The idle end of a welding table's tilt axis runs in a pillow block, which needs a firm seat on top of a hollow steel column, 120 × 200 mm with 6 mm walls. The block's two M16 bolts stand 159 mm apart along the column's long side, on a line 17 mm off its middle, toward the table. Its foot is 206 × 60 mm and 21 thick; a washer of 3 mm and a shim of about 2 go with it, and the bolts are 45 mm long. The column is closed below, so no nut can be reached. The load is about 2 kN downward. Paint and weld spatter are to be expected. Needed: 400 a year.

With no way to a nut, the bolts must find their thread in the cap itself. That sets the thickness. Under the head, 21 + 3 + 2 = 26 mm are used up, so a 45 mm bolt leaves 19 for thread. A 20 mm plate takes all of it, about 1.2 times the bolt's diameter, and the bolt doesn't stick out below.

The plate is S235, cut by laser to 132 × 220 mm. It stands 6 mm over the column's long sides and 10 mm over the short ones, which leaves a ledge for a fillet weld all round. Corners are rounded to 6 mm, and the edges are broken by 0.4 mm before welding because hands meet them.

Both M16 holes are drilled and tapped after welding. Their place then counts from the finished column, and weld heat can't pull them out of line.

The model, in FreeCAD:

```python
"""Column cap."""

import FreeCAD as App
import Part
from FreeCAD import Vector

EDGE_BREAK = 0.4
PILLOW_X = -530
PILLOW_BOLTS = [(0, -79.5), (0, 79.5)]
COLUMN_X = -547
COLUMN_CAP = (132, 220, 20)

length, width, thickness = COLUMN_CAP

# Plate with rounded corners
part = Part.makeBox(length, width, thickness, Vector(-length / 2, -width / 2, 0))
corners = [e for e in part.Edges if abs(e.CenterOfMass.z - thickness / 2) < 0.01]
part = part.makeFillet(6, corners)

# Top and bottom outlines
rims = [e for e in part.Edges if abs(e.CenterOfMass.z - thickness / 2) > 0.01]
part = part.makeChamfer(EDGE_BREAK, rims)

# Pillow block bolts, tapped through
holes = [
    Part.makeCylinder(16 / 2, thickness, Vector(PILLOW_X - COLUMN_X + x, y, 0))
    for x, y in PILLOW_BOLTS
]
part = part.cut(holes)

result = part
Part.show(result)
```
